- Skin for one forward quarter of a hand-held model submarine's hull. The same piece serves all four quarters, turned end for end or upside down.
- Datum: mid-length, hull centre plane, mid-height of the side beam.
- Side beam: 24 mm outboard, 7.4 mm wide, top at 3.9 mm, holes every 8 mm. Pins rise from it at 8, 16 and 24 mm on one side of mid-length and at 24 mm on the other. Shank 4.9 mm, collar 6 mm; the lips catch at 11.1 mm height.
- Crosswise pins at 32 mm either side of mid-length, 24 mm high, entering from a plane 12 mm outboard.
- Lengthwise pins at the bow end: 16 mm outboard and 24 high; 24 outboard and 8 high.
- Neighbours leave 88 mm of length.
- The whole model, 300 g, may be lifted by this piece. The model's mass limit is tight.
- Indoors, dry. Four a year.

One piece must fit four corners, so I make it symmetrical about mid-length: seven foot holes from -24 to +24 mm, a crosswise hole at ±32, and two lengthwise holes in each end. Four pieces justify no mould, so it is printed in resin, skin upward, which keeps support marks inside.

The outside is a quarter ellipse from the side to the top edge. The skin is 1.3 mm thick to save mass, and material gathers only where pins go. A shelf along the foot ends at 11.1 mm, so the pin lips snap behind it. The ends carry round bosses 6.9 mm long.

Seven printed counterbores in a row can drift from the pitch. I draw them as slots 6.6 mm long and 6.2 wide, so the 6 mm collars still find room. Pin holes are reamed to 4.85 mm. The body is 87.8 mm long, 0.1 short of the room at each end.

The part in FreeCAD (millimetres):

```python
"""Panel."""

import math

import FreeCAD as App
import Part
from FreeCAD import Vector

P = 8  # hole and stud pitch
PLAY = 0.2  # between neighbouring elements
BEAM_W = 7.4
BEAM_T = 7.8
HOLE_D = 4.85
RECESS_D, RECESS_DEPTH = 6.2, 0.8  # counterbore for a pin's collar and lips
SIDE_Y, EDGE_Y, EDGE_Z = 3 * P, 2 * P, 3 * P  # side beams; the panels' upper row of holes
PANEL_L, SKIN, END_BOSS = 11 * P, 1.3, 7.3
PANEL_HOLES = [k * P for k in range(-3, 4)]
PANEL_CROSS_X = 4 * P
PANEL_FOOT, PANEL_SHELF = P / 2 + PLAY / 2, 11.1  # the row of holes along the lower edge
FOOT_RECESS_L = 6.6  # its counterbores are slots, so that the pins' collars find room along the printed row
POCKET_W, POCKET_Z, POCKET_R = 7, 18.8, 2.5  # scoop round each cross hole
STARBOARD = Vector(0, 1, 0)
SIDES = (-1, 1)  # port, starboard


def sin(degrees):
    return math.sin(math.radians(degrees))


def cos(degrees):
    return math.cos(math.radians(degrees))


def block(x0, x1, y0, y1, z0, z1):
    return Part.makeBox(abs(x1 - x0), y1 - y0, z1 - z0, Vector(min(x0, x1), y0, z0))


def prism(curves, way):
    """A closed outline of curves, extruded."""
    return Part.Face(Part.Wire([c.toShape() for c in curves])).extrude(way)


def pin_hole(centre, axis):
    floor, top = BEAM_T / 2 - RECESS_DEPTH, BEAM_T / 2 + 0.1
    hole = Part.makeCylinder(HOLE_D / 2, 2 * top, centre - axis * top, axis)
    recesses = [Part.makeCylinder(RECESS_D / 2, top - floor, centre + axis * start, axis) for start in (-top, floor)]
    return hole.multiFuse(recesses).removeSplitter()


def pin_socket(mouth, axis):
    """A pin hole with one counterbore."""
    recess = Part.makeCylinder(RECESS_D / 2, RECESS_DEPTH, mouth, axis)
    return recess.fuse(Part.makeCylinder(HOLE_D / 2, P, mouth, axis)).removeSplitter()


def panel_section(x, inset=0, room=False):
    """A quarter ellipse from the lower row of holes to the upper one. room: open toward the hull's middle."""
    side, top = SIDE_Y + BEAM_W / 2 - inset, EDGE_Z + BEAM_W / 2 - inset
    inner, low, lean = (0, 0, 0.3) if room else (EDGE_Y - BEAM_W / 2, PANEL_FOOT, -0.15)
    ellipse = Part.Ellipse(Vector(x, EDGE_Y, top), Vector(x, side, P), Vector(x, EDGE_Y, P))
    arc = ellipse.toShape(0, math.pi / 2)
    corners = [(EDGE_Y, top), (inner, top + lean), (inner, low), (side, low), (side, P)]
    outline = Part.makePolygon([Vector(x, y, z) for y, z in corners])
    return Part.Face(Part.Wire([arc] + outline.Edges))


def panel_prism(start, end, inset=0, room=False):
    """The section drawn along x."""
    return panel_section(start, inset, room).extrude(Vector(end - start, 0, 0))


def panel_rib(x0, x1, z0, z1, y):
    """A block that stands in from the skin as far as y."""
    return block(x0, x1, y, 4 * P, z0, z1)


def foot_recess(x):
    r, c = RECESS_D / 2, (FOOT_RECESS_L - RECESS_D) / 2

    def at(dx, dy):
        return Vector(x + dx, SIDE_Y + dy, PANEL_FOOT)

    return prism([
        Part.LineSegment(at(-c, -r), at(c, -r)),
        Part.Arc(at(c, -r), at(c + r, 0), at(c, r)),
        Part.LineSegment(at(c, r), at(-c, r)),
        Part.Arc(at(-c, r), at(-c - r, 0), at(-c, -r)),
    ], Vector(0, 0, RECESS_DEPTH))


def pocket(x):
    w, r, low = POCKET_W / 2, POCKET_R, POCKET_Z
    k = r * (1 - cos(45))

    def at(dx, z):
        return Vector(x + dx, EDGE_Y + BEAM_T / 2, z)

    return prism([
        Part.Arc(at(-w, EDGE_Z), at(0, EDGE_Z + w), at(w, EDGE_Z)),
        Part.LineSegment(at(w, EDGE_Z), at(w, low + r)),
        Part.Arc(at(w, low + r), at(w - k, low + k), at(w - r, low)),
        Part.LineSegment(at(w - r, low), at(r - w, low)),
        Part.Arc(at(r - w, low), at(k - w, low + k), at(-w, low + r)),
        Part.LineSegment(at(-w, low + r), at(-w, EDGE_Z)),
    ], STARBOARD * P)


def hull_panel(start, end, holes, ends, cross_holes, dimple):
    """ends: (x, way inward) of each end that has its two lengthwise holes."""
    r, inboard = BEAM_W / 2, EDGE_Y - BEAM_T / 2

    room = panel_prism(start - 1, end + 1, SKIN, room=True)
    room = room.cut(panel_rib(holes[0] - P / 2, holes[-1] + P / 2, -1, PANEL_SHELF, SIDE_Y - r))
    for x, way in ends:
        room = room.cut(panel_rib(x - way * 2, x + way * (END_BOSS - 0.4), EDGE_Z - r + 0.15, EDGE_Z + r + 1, EDGE_Y - r))
        room = room.cut(panel_rib(x - way * 2, x + way * (END_BOSS - 0.4), -1, P + r, SIDE_Y - r))
        room = room.cut(panel_rib(x - way * 2, x + way * SKIN, -1, EDGE_Z, SIDE_Y - r + 0.2))
    for x in cross_holes:
        end_x, way = min(ends, key=lambda end: abs(end[0] - x))
        room = room.cut(panel_rib(end_x + way * (END_BOSS - 1), x + way * (POCKET_W / 2 + 1), POCKET_Z - 1.1, 4 * P, EDGE_Y + BEAM_T / 2 - 1.1))
        room = room.cut(Part.makeCylinder(r - 0.1, P, Vector(x, inboard, EDGE_Z), STARBOARD))
        room = room.cut(panel_rib(x - 2, x + 2, EDGE_Z, 4 * P, EDGE_Y - 2))
    room = room.removeSplitter()

    panel = panel_prism(start, end).cut(room)
    for x, way in ends:
        inward = Vector(way, 0, 0)
        upper, lower = Vector(x, EDGE_Y, EDGE_Z), Vector(x, SIDE_Y, P)
        # the bosses at the ends are round, like the ends of a beam
        boss_end = x + way * END_BOSS
        corner = block(x, boss_end, EDGE_Y - P - 2, EDGE_Y, EDGE_Z - P / 2 - 1, EDGE_Z + P / 2 + 1)
        panel = panel.cut(corner.cut(Part.makeCylinder(r - 0.04, END_BOSS, upper, inward)))
        corner = block(x, boss_end, SIDE_Y, SIDE_Y + P, 0, P)
        panel = panel.cut(corner.cut(Part.makeCylinder(r - 0.04, END_BOSS, lower, inward)))
        gap_end = holes[0] - P / 2 - 0.3 if way > 0 else holes[-1] + P / 2 + 0.3
        panel = panel.cut(block(x + way * (END_BOSS - 0.1), gap_end, SIDE_Y, SIDE_Y + P, PANEL_FOOT - 1.6, PANEL_FOOT + 1.6))
        for mouth in (upper, lower):
            panel = panel.cut(pin_socket(mouth, inward))
    for x in holes:
        panel = panel.cut(foot_recess(x))
        panel = panel.cut(Part.makeCylinder(HOLE_D / 2, P, Vector(x, SIDE_Y, PANEL_FOOT)))
    for x in cross_holes:
        panel = panel.cut(pocket(x))
        panel = panel.cut(pin_hole(Vector(x, EDGE_Y, EDGE_Z), STARBOARD))
        panel = panel.cut(Part.makeBox(3, 3, 1, Vector(x - 1.5, EDGE_Y + BEAM_T / 2 - 1.5, POCKET_Z + 0.3)))
    x, angle = dimple
    a, b = SIDE_Y + r - EDGE_Y, EDGE_Z + r - P
    spot = Vector(x, EDGE_Y + a * cos(angle), P + b * sin(angle))
    outward = Vector(0, b * cos(angle), a * sin(angle)).normalize()
    panel = panel.cut(Part.makeSphere(6, spot + outward * 5.65))
    return panel.removeSplitter()


half = (PANEL_L - PLAY) / 2

result = hull_panel(-half, half, PANEL_HOLES, [(-half, 1), (half, -1)], [s * PANEL_CROSS_X for s in SIDES], (0, 25))
Part.show(result)
```
